The rails of an overhead manipulator hang from steel feet under two cross beams. Each hanger is in two halves, and fitters level the rail by packing the joint between foot and hanger. Design the packing piece for one half.

- Datum: the middle of the foot, which is 176 mm along the rail and 180 mm across.
- Two M12 bolts pass through each half, 68 mm either side of the datum along the rail and 70 mm out from it.
- The nominal gap is 2 mm. On site it may end anywhere from 0 to 5 mm.
- The piece must go in and out from the foot's outer edge with the bolts slackened, not removed.
- The rail's weight pulls the joint apart, so the packing feels only the bolts' clamping.
- Indoor air, often damp near a roof.
- 480 a year, the same piece for both halves.

The piece has to pass two bolts that stay in place, so its holes become slots open toward the middle of the foot. They are 13.5 wide, which leaves 0.75 mm each side of an M12 bolt, and their closed ends are centred on the bolts when the shim is home.

It is laser-cut from 2 mm S235, the nominal gap. Leaving it out or adding a second one moves the rail by 2 mm; an odd millimetre needs a thinner piece of the same outline. The plate is 176 × 50, as long as the foot and flush with its outer edge, so there is steel on three sides of both bolts where the joint is clamped. Behind each slot 13.25 mm remains, which ties the legs together.

The shape is symmetrical and flat, so turning it over serves the other half of the hanger. Corners have a 10 mm radius. Zinc plating protects it without the thickness of a coat of paint, which would settle under the bolts.

CAD program (CadQuery, mm):

```python
"""Levelling shim. Open toward -y, so that it slides in past the slackened bolts"""

import cadquery as cq

CLEAR = {4: 4.5, 5: 5.5, 6: 6.6, 8: 9, 10: 11, 12: 13.5, 16: 16.5, 20: 21}
SIDES = (-1, 1)
HANGER_W = 180
HANGER_OVER = 88
BEAM_BOLT_X = 68
BEAM_BOLT_Y = 70
SHIM_T = 2
SHIM_W = 50

slots = (
    cq.Workplane("XY")
    .pushPoints([(s * BEAM_BOLT_X, BEAM_BOLT_Y - SHIM_W / 2) for s in SIDES])
    .slot2D(SHIM_W + CLEAR[12], CLEAR[12], 90)
    .extrude(SHIM_T)
)

shim = (
    cq.Workplane("XY")
    .center(0, HANGER_W / 2 - SHIM_W / 2)
    .rect(2 * HANGER_OVER, SHIM_W)
    .extrude(SHIM_T)
    .edges("|Z")
    .fillet(10)
    .cut(slots)
)

result = shim
```
